- Sits between the two ball bearings on which a robot's camera head turns, and turns with the shaft.
- Bearings: 6808, 40 × 52 × 7 mm. Their outer rings sit against both sides of a land in the housing, 11.5 mm long and 48 mm in bore.
- The shaft is 40 mm in diameter, of stainless steel.
- The inner rings' faces end at 43.8 mm diameter; the outer rings begin at 44.4 mm.
- A nut on the shaft pulls both inner rings together with 2.5 kN, and this force must not load the balls.
- Behind a shaft seal, greased, outdoors. 100 a year.

If the inner rings could move closer than the outer ones, the nut would squeeze the balls. So the sleeve is exactly as long as the housing's land, 11.5 mm, and the nut's force runs from ring to ring through metal.

The bore of 40.2 mm slides over the shaft. The outside is 44 mm: it covers the whole face of the inner rings and still clears the outer ones by 0.2 mm all round. After the 0.3 mm chamfers the end faces keep 172 mm², so 2.5 kN gives 15 MPa, and the sleeve hardly shortens.

It is turned from 303 stainless bar, which cuts cleanly and needs no coating. A coating would alter the one length that matters. Both ends must be faced parallel.

The part in CadQuery (millimetres):

```python
"""Bearing spacer. z is the height above the floor on which the robot stands: the sleeve reaches from 735 to 746.5."""

import cadquery as cq

PAN_BEARING = (40, 52, 7)
PAN_BEARING_Z = (728, 746.5)


def tube(bore, outside, low, high, edge=0.3):
    return (
        cq.Workplane("XY", origin=(0, 0, low))
        .circle(outside / 2)
        .circle(bore / 2)
        .extrude(high - low)
        .faces("|Z")
        .edges()
        .chamfer(edge)
    )


result = tube(PAN_BEARING[0] + 0.2, 44, PAN_BEARING_Z[0] + PAN_BEARING[2], PAN_BEARING_Z[1])  # as long as the housing's land: the nut's force passes through the sleeve, not through the balls
```
